A leg is held up against a plastic deck by one M6 countersunk screw from above. Design the piece between the screw's head and the deck.

The deck is 6 mm acetal with a 6.6 mm hole on the leg's axis. It is solid only to 8 mm from that axis; beyond it are triangular openings with 5.5 mm bars between them. The leg's end, 16 mm across, bears on the underside. The screw is 25 long and needs at least 12 mm in the leg. Its head is 13.4 mm across, and nothing may stand up that could catch a line or a bare foot.

If a leg snags while the robot is hoisted, the screw pulls down with about 125 N. Salt water and sun; 40 a year.

Sinking the head into the deck itself would leave under 3 mm of plastic below it, right where the openings begin. A separate metal washer takes the countersink instead, and the deck stays whole.

It is a disc 30 mm across, so it reaches past the solid spot onto the bars. Even if only the solid spot carried the 125 N, the pressure would be 125 / 167 mm² = 0.75 MPa. At 5 mm thick it holds the whole head flush, with straight hole left below the cone, and 14 mm of the screw still reaches into the leg. The upper edge has a 4 mm chamfer. One of 1.5 mm would be too small: it would leave 3.5 mm of upright side, which stops a line under 7 mm thick that is dragged along the deck. At 4 mm there is 1 mm of side, which a 4 mm line rides over, and still 4 mm of flat round the head.

I turn it from 6061-T6 bar in one setting, then tumble and anodise it against salt water.

CAD program (FreeCAD, mm):

```python
"""Leg cap."""

import FreeCAD as App
import Part
from FreeCAD import Vector

M6_CLEAR = 6.6
SUNK_HEAD = {3: 6.72, 4: 8.96, 5: 11.2, 6: 13.44}  # ISO 10642
CAP_D, CAP_T, CAP_CHAMFER = 30, 5, 4  # leaves 1 of upright side, so that lines ride over

cap = Part.makeCylinder(CAP_D / 2, CAP_T)
top_edge = [e for e in cap.Edges if e.CenterOfMass.z > CAP_T - 0.01]
cap = cap.makeChamfer(CAP_CHAMFER, top_edge)

sink_depth = (SUNK_HEAD[6] - M6_CLEAR) / 2  # 90 degree countersink
hole = Part.makeCylinder(M6_CLEAR / 2, CAP_T + 2, Vector(0, 0, -1))
sink = Part.makeCone(M6_CLEAR / 2, SUNK_HEAD[6] / 2, sink_depth, Vector(0, 0, CAP_T - sink_depth))
cap = cap.cut(hole).cut(sink)

result = cap
Part.show(result)
```
